We need the pressure tube of a 40 mm bore air cylinder, 5,000 a year. Datum: the bore axis and the front end face. The two caps bear on its end faces, 46.5 mm apart, and each enters the bore with a spigot 39.95 mm across and 2 mm long. Their outline is a 60 mm square with R10 corners and, on top, a band 2.5 mm high, 29 mm wide at its top and 31.4 mm at its foot, with R0.8 blends at both; yours must be flush with it. An O-ring 44 x 1.5 mm seals each joint, and the caps' faces are plain there. Four M10 x 1 screws on a 42 mm square reach 15.5 mm in from each end, and M5 bolts pass right through them. Piston lip seals, 40.5 mm across when free, enter from an end. Switches slide into T-slots (mouth 5.6, inside 7.2, depth 4.5 mm), two on each side without the band, 14 mm apart. Pressure is 10 bar; the stops pull on a cap with 3.5 kN.

The outline and six T-slots are the same along the whole length, so I extrude them in 6063-T6 and machine only the ends, the bore and the screw holes. The wall between slot and bore is 5.8 mm, and 10 bar stresses it by about 1 x 20 / 5.8 = 3.45 MPa.

The bore is honed to 40 H8 from end to end. A 30° lead-in, 1 mm long, opens each end to 41.15 mm, wider than the seals' free lips.

The O-rings go into the end faces, in grooves 1.2 mm deep and 2.1 mm wide with a 47 mm outer wall. That squeezes the cord by 20%, and air pushes it outward against the wall. To the countersinks of the screw holes 0.9 mm of metal remains.

The screw holes run right through at 9 mm, which lets the M5 bolts pass, and are tapped 18 mm deep from both ends for 15.5 mm of screw. The whole piece is anodised.

The model, in FreeCAD:

```python
"""Barrel."""

import math
import FreeCAD as App
import Part
from FreeCAD import Vector

BORE = 40  # H8, honed to Ra 0.4
STROKE = 30
LENGTH = 45.5 + STROKE  # over the caps
CAP_T = 14.5
BARREL_L = LENGTH - 2 * CAP_T
EDGE = 0.3  # edge break and small lead-in
SEAM = 0.2  # edge break on the barrel's ends
LEAD_ANGLE = 30  # lead-ins that the piston seals pass
BORE_LEAD = 1  # opens 0.3 a side wider than the piston seals' lips
WIDTH = 60
CORNER_R = 10
BAND_W = 29
BAND_FOOT = 31.4
BAND_H = 2.5
BAND_R = 0.8  # blends at the band's top and foot
TOP = WIDTH / 2 + BAND_H
SLOT_W = 7.2
SLOT_DEPTH = 4.5
SLOT_MOUTH = 5.6
SLOT_LIP = 1
SLOT_PITCH = 14
DIE_R = 0.3
SCREW_PITCH = 42
SCREW_D, SCREW_P = 10, 1  # M10 x 1
BARREL_TAP_DEPTH = 18
CORD = 1.5
GLAND_DEPTH, GLAND_W = 1.2, 2.1  # 20% squeeze, 70% fill
CAP_RING_D = 44
FACE_GROOVE_OD = CAP_RING_D + 2 * CORD
FACE_GROOVE_ID = FACE_GROOVE_OD - 2 * GLAND_W

ORIGIN = Vector(0, 0, 0)
AXIS_Z = Vector(0, 0, 1)


def rise(length, angle=LEAD_ANGLE):
    """How far a slope of that length and angle stands off the axis."""
    return length * math.tan(math.radians(angle))


def half_section(*corners):
    """Half of a round piece's section, from its corners as (diameter, z)."""
    points = [Vector(d / 2, 0, z) for d, z in corners]
    return Part.Face(Part.makePolygon(points + points[:1]))


def prism(*corners):
    """A piece as long as the barrel, from its section's corners as (x, y)."""
    points = [Vector(x, y, 0) for x, y in corners]
    return Part.Face(Part.makePolygon(points + points[:1])).extrude(Vector(0, 0, BARREL_L))


def long_edges(shape):
    """The edges that run from end to end."""
    return [e for e in shape.Edges if abs(e.CenterOfMass.z - BARREL_L / 2) < 1e-3]


def outline():
    """The rounded square with the band on top."""
    half = WIDTH / 2
    body = prism((-half, -half), (half, -half), (half, half),
                 (BAND_FOOT / 2, half), (BAND_W / 2, TOP), (-BAND_W / 2, TOP), (-BAND_FOOT / 2, half),
                 (-half, half))
    body = body.makeFillet(CORNER_R, [e for e in long_edges(body) if abs(e.CenterOfMass.x) > half - 1e-3])
    return body.makeFillet(BAND_R, [e for e in long_edges(body) if abs(e.CenterOfMass.x) < BAND_FOOT / 2 + 1e-3])


def sensor_slots():
    """Two T-slots each in the left, lower and right side."""
    slot = prism((-SLOT_DEPTH, -SLOT_W / 2), (-SLOT_LIP, -SLOT_W / 2),
                 (-SLOT_LIP, -SLOT_MOUTH / 2), (SLOT_DEPTH / 2, -SLOT_MOUTH / 2),
                 (SLOT_DEPTH / 2, SLOT_MOUTH / 2), (-SLOT_LIP, SLOT_MOUTH / 2),
                 (-SLOT_LIP, SLOT_W / 2), (-SLOT_DEPTH, SLOT_W / 2))
    slot = slot.makeFillet(DIE_R, [e for e in long_edges(slot) if e.CenterOfMass.x < 0])
    pair = [slot.translated(Vector(WIDTH / 2, y, 0)) for y in (-SLOT_PITCH / 2, SLOT_PITCH / 2)]
    return [s.rotated(ORIGIN, AXIS_Z, angle) for angle in (180, 270, 0) for s in pair]


def screw_places():
    half = SCREW_PITCH / 2
    return [Vector(x, y, 0) for x in (-half, half) for y in (-half, half)]


mouth = BORE + 2 * rise(BORE_LEAD)
barrel = outline()
barrel = barrel.makeChamfer(SEAM, [e for e in barrel.Edges
                                   if e.CenterOfMass.z < 1e-3 or e.CenterOfMass.z > BARREL_L - 1e-3])
barrel = barrel.cut(sensor_slots())
bore = half_section((0, 0), (mouth, 0), (BORE, BORE_LEAD), (BORE, BARREL_L - BORE_LEAD), (mouth, BARREL_L), (0, BARREL_L))
barrel = barrel.cut(bore.revolve(ORIGIN, AXIS_Z, 360))

# O-ring grooves in both end faces
groove = Part.makeCylinder(FACE_GROOVE_OD / 2, GLAND_DEPTH).cut(Part.makeCylinder(FACE_GROOVE_ID / 2, GLAND_DEPTH))
barrel = barrel.cut([groove, groove.translated(Vector(0, 0, BARREL_L - GLAND_DEPTH))])

# Screw holes, tapped from both ends
core = SCREW_D - SCREW_P
screw_hole = half_section(
    (0, 0), (SCREW_D + 2 * EDGE, 0), (SCREW_D, EDGE), (SCREW_D, BARREL_TAP_DEPTH), (core, BARREL_TAP_DEPTH),
    (core, BARREL_L - BARREL_TAP_DEPTH), (SCREW_D, BARREL_L - BARREL_TAP_DEPTH), (SCREW_D, BARREL_L - EDGE),
    (SCREW_D + 2 * EDGE, BARREL_L), (0, BARREL_L)).revolve(ORIGIN, AXIS_Z, 360)
barrel = barrel.cut([screw_hole.translated(p) for p in screw_places()])

result = barrel
Part.show(result)
```
